This piece ties a stepper motor to a worm drive and keeps a bearing in place. It lies on the outer face of the worm's support. Origin: the worm's axis; u toward the motor, v up from the drive's mounting side, in mm.

- The support's face spans u −7 to 12, up to v = 8.5. It has M3 threads at u = 8.5, v = ±5. Beyond u = −2 the frame's floor projects, up to v = −7.5.
- The worm bearing's 12.5 flange lies flush in that face, bonded in. Should the bond fail, 180 N must not push it out. A 6.9 inner ring and a spacer turn within it.
- Motor: axis at u = 30.6, 35 square, four M3 threads on a 26 square, 4 deep, with a 22 pilot 2 high. It sits behind the plate.
- The belt needs 1 mm of adjustment either way.
- Pulleys turn 2.5 off the support's face.
- 300 a year.

The pulleys leave 2.5 mm, so a 2 mm plate clears them by 0.5 mm and is as thick as the motor's pilot is high. Steel is the right choice at that thickness, because the plate also holds the bearing.

A 9.5 mm hole lets the inner ring and spacer turn freely but covers the rim of the 12.5 mm flange. If the bond fails, thrust acts 8.5 mm from the line of the screws, where the holes leave 11.2 mm of plate: 180 × 8.5 / (11.2 × 2² / 6) = 205 MPa. DC01 may begin to yield there, which I accept for a backup.

The motor's pilot and its four screws sit in parallel slots, 2 mm between end centres. They allow 1 mm each way along the line of the two shafts, so the belt is tightened without turning the motor.

Everything is one flat outline with holes, so it needs only laser cutting, tumbling and zinc plating. The lower edge rises near the worm to clear the frame's floor.

CAD program (build123d, mm):

```python
"""Pan motor plate.

The worm's axis is at x = -24.5, y = 15, and the motor lies toward -x: x = -24.5 - u, y = v + 15.
z = 0 is the face that lies on the support.
"""

from build123d import *

M3_CLEAR = 3.4
MODULE = 0.5
WHEEL_TEETH = 80
WORM_PD = 9
WHEEL_PD = MODULE * WHEEL_TEETH
WORM_Y, WORM_Z = -(WHEEL_PD + WORM_PD) / 2, 15
FRAME_T = 7.5
EAR_Y1 = -17.5
EAR_TOP = 23.5
EAR_SCREWS = [(-33, WORM_Z - 5), (-33, WORM_Z + 5)]
MOTOR_PLATE_T, MOTOR_SLIDE, RETAINER_HOLE = 2, 2, 9.5
BELT_SPAN = 30.58  # between the shafts, for the 110 mm belt
MOTOR_Y = WORM_Y - BELT_SPAN
PAN_MOTOR = dict(side=35, length=28, pitch=26, thread=3, deep=4, corner=4)  # NEMA 14
MOTOR_PILOT = 22
motor = PAN_MOTOR

half = max(motor["side"] / 2, motor["pitch"] / 2 + 3)
near, far, low = MOTOR_Y + half + MOTOR_SLIDE / 2, MOTOR_Y - half - MOTOR_SLIDE / 2, FRAME_T + 0.5
with BuildPart() as plate:
    with BuildSketch() as outline:
        Polygon((EAR_Y1, low), (EAR_Y1, EAR_TOP), (near + 2, EAR_TOP), (near, WORM_Z + half), (far, WORM_Z + half), (far, WORM_Z - half), (near, WORM_Z - half),
                (near + 2, low - 2.5), (WORM_Y - 4, low - 2.5), (WORM_Y - 1, low), align=None)
        fillet(outline.vertices(), 1.5)
        with Locations((WORM_Y, WORM_Z)):
            Circle(RETAINER_HOLE / 2, mode=Mode.SUBTRACT)
        with Locations(*EAR_SCREWS):
            Circle(M3_CLEAR / 2, mode=Mode.SUBTRACT)
        with Locations((MOTOR_Y, WORM_Z)):
            SlotCenterToCenter(MOTOR_SLIDE, MOTOR_PILOT + 0.3, mode=Mode.SUBTRACT)
            with GridLocations(motor["pitch"], motor["pitch"], 2, 2):
                SlotCenterToCenter(MOTOR_SLIDE, motor["thread"] + 0.4, mode=Mode.SUBTRACT)
    extrude(amount=MOTOR_PLATE_T)

result = plate.part
```
